A robot's floor squeegee sucks water through a curved channel 20 mm wide, and this part is the channel's front side. About the arc's centre, the rear side's inner face has a radius of 757 mm; a steel beam plate closes the top 60 mm above the floor, its front edge at 724 mm radius, and 10 mm thick rubber plugs close the ends at ±36.5°. A rubber blade 4 mm thick and 58 mm high hangs on the part's front face and touches the floor, pressed on by a 2 mm strap with M4 screws at 0, ±17 and ±34°, 41 mm up. Dirty water, detergent and 10 mm door sills are daily use for the 300 made each year.

The channel's width puts this wall's rear face at a radius of 737 mm. I laser cut a strip of stainless 304, roll it to the curve and tap it; it is then stitch welded under the beam plate. Between the stitches the channel would suck in air instead of water, and the blade ends 2 mm too low to cover the joint, so a bead of polyurethane sealant closes it from end to end. Nothing here needs a tool, and the steel needs no coating that a blade change would scratch.

The strip is 4 mm thick, so it holds an M4 thread directly. An M4 × 10 screw through strap, blade and wall then ends flush with the channel's face, where a longer one would catch string. Blade and strap end at 727 mm radius, still under the beam plate.

It reaches from the beam down to 25 mm above the floor. That backs the blade over 33 mm, leaves its lower part free to bend, and keeps the steel clear of sills. At ±37° it just covers the end plugs. Flat, the strip is about 949 mm long.

The model, in FreeCAD:

```python
"""Front wall. x points forward and z up from the floor; the arc's centre lies at x = 385, y = 0."""

import math
import FreeCAD as App
import Part
from FreeCAD import Vector

ARC_X = 385
BLADE_R = 765
BLADE_T = 4
BEAM_Z = 60
BEAM_ANGLE = 37
WALL_T = 4
WALL_LOW = 25
CHANNEL = 20
CHANNEL_R = BLADE_R - BLADE_T - WALL_T - CHANNEL / 2
STRAP_SCREWS = (-34, -17, 0, 17, 34)
STRAP_Z = 41


def sin(a):
    return math.sin(math.radians(a))


def cos(a):
    return math.cos(math.radians(a))


def on_arc(r, angle, z):
    return Vector(ARC_X - r * cos(angle), r * sin(angle), z)


def band(r0, r1, half_angle, z):
    """A curved strip between two radii of the squeegee's arc."""
    a, m, b = [[on_arc(r, t, z) for r in (r0, r1)] for t in (-half_angle, 0, half_angle)]
    return Part.Face(Part.Wire([
        Part.Arc(a[0], m[0], b[0]).toShape(),
        Part.LineSegment(b[0], b[1]).toShape(),
        Part.Arc(b[1], m[1], a[1]).toShape(),
        Part.LineSegment(a[1], a[0]).toShape(),
    ]))


def bores(d, depth, r, angles, above=0.0):
    """Round holes from radius r towards the arc's centre."""
    return [
        Part.makeCylinder(d / 2, depth + above, on_arc(r + above, a, STRAP_Z), Vector(cos(a), -sin(a), 0))
        for a in angles
    ]


FRONT_WALL_R = CHANNEL_R - CHANNEL / 2 - WALL_T


def arc_strip(r, t, half_angle, zs, d, angles):
    """A rolled strip of the squeegee with radial holes."""
    strip = band(r, r + t, half_angle, zs[0]).extrude(Vector(0, 0, zs[1] - zs[0]))
    return strip.cut(bores(d, t + 1, r + t, angles, 1))


result = arc_strip(FRONT_WALL_R, WALL_T, BEAM_ANGLE, (WALL_LOW, BEAM_Z), 4, STRAP_SCREWS)
Part.show(result)
```
